We need the piece that holds a motor's wound core on its standing axle. Take z = 0 at the core's lower face.

The core has a 60 mm bore, is 28 mm long, and has a key tab 4 wide and 1.2 high at 180°. The axle's seat is 17 mm, from a circlip at z 5.5 to a collar at z 19, with a 5 mm key at 0° that stands 2 mm out of the seat. The key is 12 long with round ends, and its edges are chamfered 0.25. Peak torque is 15 N m, and the core runs near 120 °C.

Three wire splices, 4.6 thick and 22 long, must lie above the hub and inside the core. An insulator of 63.6 bore surrounds the space just under the core. A turning bearing boss, 32 to 40 mm across, reaches up to z 5.5. Light weight matters. Yearly need: 5,000.

A solid steel centre would add about half a kilogram, so this is a spoked wheel, die-cast in A380. Core seat and bore are turned in one chucking to keep the core true to the axle.

The rim is 59.96 across with a wall of about 3, and the core stands on a 63 mm step that clears the insulator. The 3 mm web sits at z 16 to 19, which leaves a dish above it for the splices. Eight spokes 8 deep stiffen the web from below and end 2.5 mm above the turning boss. Eight 6 mm holes pass through the web between them.

The bore is 0.015 under the axle's 17. That press is lost after about 90 K of warming, so the key must carry the torque alone: 15,000 / 9.4 = 1,600 N on a straight flank of 7 x 1.75 = 12 mm², or 130 MPa against a yield of 160. The keyway's corners have 0.5 radii because the stress peaks there. A groove 4.15 wide takes the core's tab. The tab only stops the core from turning, and the rim has 0.04 play, so the core's whole bore is bonded to the rim to keep it down on the step.

CAD program (CadQuery, mm):

```python
"""Carrier. Die-cast spoked wheel between axle and core; z = 0 is the step that the core lies on."""

from math import radians, tan
import cadquery as cq

LEAD_IN = 0.5
EDGE = 0.3
TREAD_Z = 34  # middle of the core; names that end in _Z are heights above the motor's closed end, 20 below z = 0
WALL, CAST_R, DRAFT = 3, 1.5, 3  # of the die castings
RIB_T, RIB_FLARE = 2, 0.4
CORE_BORE = 60
SHEET_T = 0.5
SHEETS = 56
TAB_W, TAB_H, TAB_PLAY = 4, 1.2, 0.15  # keys the core to the carrier
STACK_H = SHEETS * SHEET_T
CORE_Z = TREAD_Z - STACK_H / 2
HUB_Z, HUB_L, HUB_D, HUB_BORE, HUB_PRESS = 25.5, 13.5, 32, 17, 0.015  # a light press, with retaining compound
CARRIER_RIM_BORE, CARRIER_PLAY, STEP_D, STEP_T = 53, 0.04, 63, 4
SPOKES, SPOKE_H, VENT_D, VENT_PCD = 8, 8, 6, 40.5
KEY_W = 5
KEY_HUB_DEPTH = 2.3
KEYWAY_R = 0.5
WEB_Z = HUB_Z + HUB_L


def slope(length, angle=DRAFT):
    return length * tan(radians(angle))


def outline(corners):
    """A sketch through corners (u, v) or (u, v, radius)."""
    points = [c[:2] for c in corners]
    sketch = cq.Sketch().polygon(points + points[:1])
    for u, v, radius in (c for c in corners if len(c) == 3):
        sketch = sketch.reset().vertices(cq.selectors.NearestToPointSelector((u, v, 0))).fillet(radius)
    return sketch.reset()


def make_rib(r0, r1, foot, height):
    """A drafted radial rib with a flared root and a round crest; a negative height hangs it from its foot."""
    way, half = (1 if height > 0 else -1), RIB_T / 2 + slope(abs(height))
    side = [(half + 2 * RIB_FLARE, foot - way * RIB_FLARE), (half, foot + way * RIB_FLARE, 1), (RIB_T / 2, foot + height, 0.6)]
    section = outline(side + [(-c[0], *c[1:]) for c in reversed(side)])
    return cq.Workplane("YZ", origin=(r0, 0, 0)).placeSketch(section).extrude(r1 - r0)


bore, hub, inside = (HUB_BORE - HUB_PRESS) / 2, HUB_D / 2, CARRIER_RIM_BORE / 2
rim, foot, top = (CORE_BORE - CARRIER_PLAY) / 2, HUB_Z - CORE_Z, WEB_Z - CORE_Z
under = top - WALL

profile = outline([
    (bore + EDGE, foot), (hub - slope(under - foot), foot), (hub, under, CAST_R), (inside, under, CAST_R),
    (inside + slope(under + STEP_T, 2), -STEP_T), (STEP_D / 2, -STEP_T), (STEP_D / 2, 0), (rim, 0),
    (rim, STACK_H - LEAD_IN), (rim - LEAD_IN, STACK_H), (inside + slope(STACK_H - top), STACK_H), (inside, top, CAST_R),
    (bore + LEAD_IN, top), (bore, top - LEAD_IN), (bore, foot + EDGE)])

spoke = make_rib(hub - 2, inside + 1.5, under, -SPOKE_H).val()
spokes = cq.Workplane("XY").polarArray(0, 0, 360, SPOKES).eachpoint(lambda loc: spoke.moved(loc))

vent = cq.Solid.makeCone(VENT_D / 2 - slope(WALL, 5), VENT_D / 2, WALL, pnt=cq.Vector(0, 0, under))
vents = (
    cq.Workplane("XY")
    .polarArray(VENT_PCD / 2, 180 / SPOKES, 360, SPOKES)
    .eachpoint(lambda loc: vent.moved(loc))
)

keyway = (
    cq.Workplane("XY", origin=(0, 0, foot))
    .box(HUB_BORE / 2 + KEY_HUB_DEPTH, KEY_W, HUB_L, centered=(False, True, False))
    .edges("|Z")
    .fillet(KEYWAY_R)
)

tab_slot = (
    cq.Workplane("XY", origin=(TAB_H + TAB_PLAY - CORE_BORE / 2 - TAB_W, 0, -STEP_T))
    .box(TAB_W, TAB_W + TAB_PLAY, STACK_H + STEP_T, centered=(False, True, False))
)

carrier = (
    cq.Workplane("XZ")
    .placeSketch(profile)
    .revolve(360, (0, 0, 0), (0, 1, 0))
    .union(spokes)
    .cut(vents)
    .cut(keyway)
    .cut(tab_slot)
)

result = carrier
```
